Between plasma and wafer hang three quartz pieces that stop ions. From the top they are a plate 184 mm across and 3 mm thick, a ring 178/166 mm and 4 mm high, and a plate 172 mm across and 3 mm thick. I need the part that carries them under the chamber's roof.

Datum is the roof's underside. The chamber is bored to 210 mm there, and the opening in the roof is 166 mm, which must stay free for the gas. Four M4 threads on a 194 mm circle point down. The slit for wafers begins 23 mm below the roof.

Oxygen atoms stream through, in vacuum, and the parts get hot. Screws must not be able to squeeze the quartz. For cleaning, the whole chamber tilts 72° and the quartz is taken out from below. The three pieces weigh about 0.35 kg. Plan for 20 a year.

Quartz can crack if a screw clamps it, so each piece lies loose on a ledge of its own. The ring has three steps, 173, 179 and 185 mm across, which leave 0.5 mm round every piece. There is also 0.5 mm above each one. The ledges carry 2.5 to 3 mm of each edge. When the chamber tilts, the pieces can shift only by that play.

All this takes 14.5 mm of height: 10 of quartz, three gaps of 0.5 and a 3 mm floor. With the screw heads, 4.5 mm remains above the wafer slit.

The retainer is turned from a ring of heavy 6061 tube, which wastes less than solid plate, and drilled in a jig. Hard anodising protects it from oxygen atoms. Its 166 mm bore matches the opening in the roof.

At 206 mm across, it goes into the 210 mm chamber with 2 mm all round. Four screws from below hold it, in 5.3 mm holes, so retainer and quartz come out together.

The model, in build123d:

```python
"""Baffle retainer. Its underside is z = 0, 14.5 below the chamber's roof, and z points up to the roof.
LEDGE_Z and RETAINER_Z are heights over the chamber's underside."""

from build123d import *

RIGHT, LEFT, BACK, FRONT, UP, DOWN = (1, 0, 0), (-1, 0, 0), (0, 1, 0), (0, -1, 0), (0, 0, 1), (0, 0, -1)
ADD, CUT = Mode.ADD, Mode.SUBTRACT
LEAD_IN = 0.5  # the usual chamfer


def spot(x, y, z, way=UP, turn=0):
    tilt = {UP: (0, 0, 0), DOWN: (180, 0, 0), RIGHT: (0, 90, 0), LEFT: (0, -90, 0), FRONT: (90, 0, 0), BACK: (-90, 0, 0)}
    return Location((x, y, z), tilt[way]) * Rot(0, 0, turn)


def circle(across, count, z, way=UP, start=0):
    return [spot(*polar(across / 2, start + 360 * k / count), z, way) for k in range(count)]


BODY_BORE = 210
LEDGE_Z = 76
LEDGE_BORE = 166
SHOWER_D, BAFFLE_RING_D, DIFFUSER_D, BAFFLE_T, BAFFLE_RING_H, QUARTZ_ROOM = 172, 178, 184, 3, 4, 0.5
SHOWER_Z = 3  # each quartz piece lies on a ledge of its own, with room over it and round it
BAFFLE_RING_Z = SHOWER_Z + BAFFLE_T + QUARTZ_ROOM
DIFFUSER_Z = BAFFLE_RING_Z + BAFFLE_RING_H + QUARTZ_ROOM
RETAINER_Z = LEDGE_Z - DIFFUSER_Z - BAFFLE_T - QUARTZ_ROOM
RETAINER_SCREWS = circle(194, 4, 0, DOWN, start=45)
HANGING = (Align.CENTER, Align.CENTER, Align.MAX)


def drill(places, across, depth):
    with Locations(*places):
        Cylinder(across / 2, depth, align=HANGING, mode=CUT)


def lead_in(places, across, size=LEAD_IN):
    with Locations(*places):
        Cone(across / 2, across / 2 + size, size, align=HANGING, mode=CUT)


def seat(places, across, depth, lead=LEAD_IN):
    """A bored step. The quartz lies loose in it, so it needs no fit. Only the widest step keeps the chamfer at its mouth."""
    drill(places, across, depth)
    lead_in(places, across, lead)


def turned(*profile, mode=ADD, arc=360):
    """The outline (radius, z), revolved about z. A third size chamfers that corner."""
    with BuildSketch(Plane.XZ) as section:
        Polygon(*[corner[:2] for corner in profile], align=None)
        for r, z, size in [corner for corner in profile if corner[2:] > (0,)]:
            chamfer(section.vertices().sort_by_distance((r, z))[0], size)
    revolve(section.sketch, Axis.Z, arc, mode=mode)


def sleeve(outside, inside, z0, z1, mode=ADD, edge=0):
    turned((inside / 2, z0, edge), (outside / 2, z0, edge), (outside / 2, z1, edge), (inside / 2, z1, edge), mode=mode)


high = LEDGE_Z - RETAINER_Z
with BuildPart() as ring:
    sleeve(BODY_BORE - 4, LEDGE_BORE, 0, high, edge=LEAD_IN)
    for across, z in ((SHOWER_D, SHOWER_Z), (BAFFLE_RING_D, BAFFLE_RING_Z), (DIFFUSER_D, DIFFUSER_Z)):
        seat([spot(0, 0, high)], across + 2 * QUARTZ_ROOM, high - z)
    drill(RETAINER_SCREWS, 5.3, high)

result = ring.part
```
